- Seals the end of an aluminium vacuum chamber against its plastic end cap.
- Datum: centre of the chamber's end, 150 x 46 mm. Its roof is 3 mm thick, its floor 3 mm and 7 mm over the cups, its sides 4 mm with a groove that leaves 2.8 mm.
- The cap, 152 x 48 x 10 mm in acetal, is held by four M5 screws at ±69 and ±17 mm.
- Cap and chamber come to rest with 0.8 mm between them.
- Vacuum 0.6 bar inside; cardboard dust and a trace of compressor oil.
- It must go on without glue and not slip into the chamber.
- 1200 a year.

The sealing path narrows to 2.8 mm along the walls. A frame cut to that width would be limp and easily sucked inward. I therefore leave the middle in: a full sheet of 150 x 46 mm, with 2 mm corners, four 5.5 mm holes for the screws and one of 10 mm in its middle. The screws hold it in place during fitting. An unbroken sheet would shut the vacuum off from the cap: air that creeps in between the two would suck the sheet into the chamber, and no longer press the cap on. Through the 10 mm hole the vacuum reaches the cap, and the cap takes the pressure of the outside air.

A thickness of 1 mm in a 0.8 mm gap gives 20% squeeze, enough for cut chamber ends, but only near the screws. There the rubber pushes back with about 1 N/mm², or 6 N per mm of length on two walls of 3 mm. All along the 138 mm between the screws, that would bow the cap (2800 N/mm²) by 5 x 6 x 138⁴ / (384 x 2800 x 4000) = 2.5 mm, far more than the 0.2 mm of squeeze. Midway it is therefore the outside air that must press the cap on, which the hole allows: 0.06 x 46 = 2.8 N per mm, half on each long wall. Even on 7 mm of floor that is 0.2 N/mm², three times the pressure to be sealed. NBR withstands oil from the air line.

The outline is simple, so it is laser-cut from sheet and 1200 pieces need no cutting die.

The model, in CadQuery:

```python
"""End gasket."""

import cadquery as cq

GASKET = 1
VACUUM_HOLE = 10  # lets the vacuum reach the cap, so that the outside air presses it on
CHAMBER = {"w": 150, "h": 46}
CLEAR = {5: 5.5}

result = (
    cq.Workplane("XY")
    .box(CHAMBER["w"], CHAMBER["h"], GASKET, centered=(True, True, False))
    .edges("|Z")
    .fillet(2)
    .faces(">Z")
    .workplane(origin=(0, 0, GASKET))
    .rarray(CHAMBER["w"] - 12, CHAMBER["h"] - 12, 2, 2)
    .hole(CLEAR[5])
    .faces(">Z")
    .workplane(origin=(0, 0, GASKET))
    .hole(VACUUM_HOLE)
)
```
